Two ball bearings carry a hollow shaft in a robot's wrist. A part between their inner rings must set the play of the whole set along the axis.
- Shaft: 30 mm, turning at up to 3,000 rpm.
- Bearings: 30 x 62 x 16. The inner rings' faces reach out to 40 mm; beyond that are seals that must not be touched.
- The outer rings slide in a housing and stand on both sides of its shoulder, which is 29.9 mm long and has a 54 mm bore.
- A lock nut on the shaft clamps inner rings and spacer together. Allow for 20 kN.
- Wanted: 0.1 mm of end play once the nut is tight, so that warming does not load the balls.
- The room is greased. 40 pieces a year.

The end play is the difference between this part and the housing's shoulder, so the length follows: 29.9 + 0.1 = 30 mm. That is the one size that matters, and I hold it to ±0.02 mm: a general tolerance of ±0.2 mm could use up all the play, and the nut would then load the balls. I turn the ring from 42CrMo4 bar and face the second end in a collet, which keeps both faces parallel; a skewed face would tilt the inner rings when the nut is drawn up.

The outside is 38 mm. That stays 1 mm inside the edge of the inner rings' faces, clear of the seals, and leaves 8 mm to the housing. The bore is 30.2 mm, so the ring slides over the shaft and only the bearings locate on it.

The wall of 3.9 mm has a section of about 420 mm². Under 20 kN it sees 48 MPa, or 64 MPa at the chamfered faces, and shortens by less than 0.01 mm, so the play survives tightening. All four edges have 0.5 mm chamfers, which keep burrs off the clamped faces.

CAD program (FreeCAD, mm):

```python
"""Bearing spacer. Heights run along the shaft: the ring lies between the inner rings, from z = 74 to z = 104."""

import FreeCAD as App
import Part
from FreeCAD import Vector

SHAFT_BEARING = dict(bore=30, outside=62, width=16)
SHIM = dict(bore=30, outside=42, width=1)
BEVEL_BACK = 57
HOLLOW_SHOULDER = 120
SPACER_R = 19

INNER_BEARING_AT = BEVEL_BACK + SHIM["width"]
OUTER_BEARING_AT = HOLLOW_SHOULDER - SHAFT_BEARING["width"]
SPACER_ENDS = (INNER_BEARING_AT + SHAFT_BEARING["width"], OUTER_BEARING_AT)

low, high = SPACER_ENDS
base = Vector(0, 0, low)
outside = Part.makeCylinder(SPACER_R, high - low, base)
bore = Part.makeCylinder(SHAFT_BEARING["bore"] / 2 + 0.1, high - low, base)
piece = outside.cut(bore)

rims = [e for e in piece.Edges if isinstance(e.Curve, Part.Circle)]
piece = piece.makeChamfer(0.5, rims)

result = piece
Part.show(result)
```
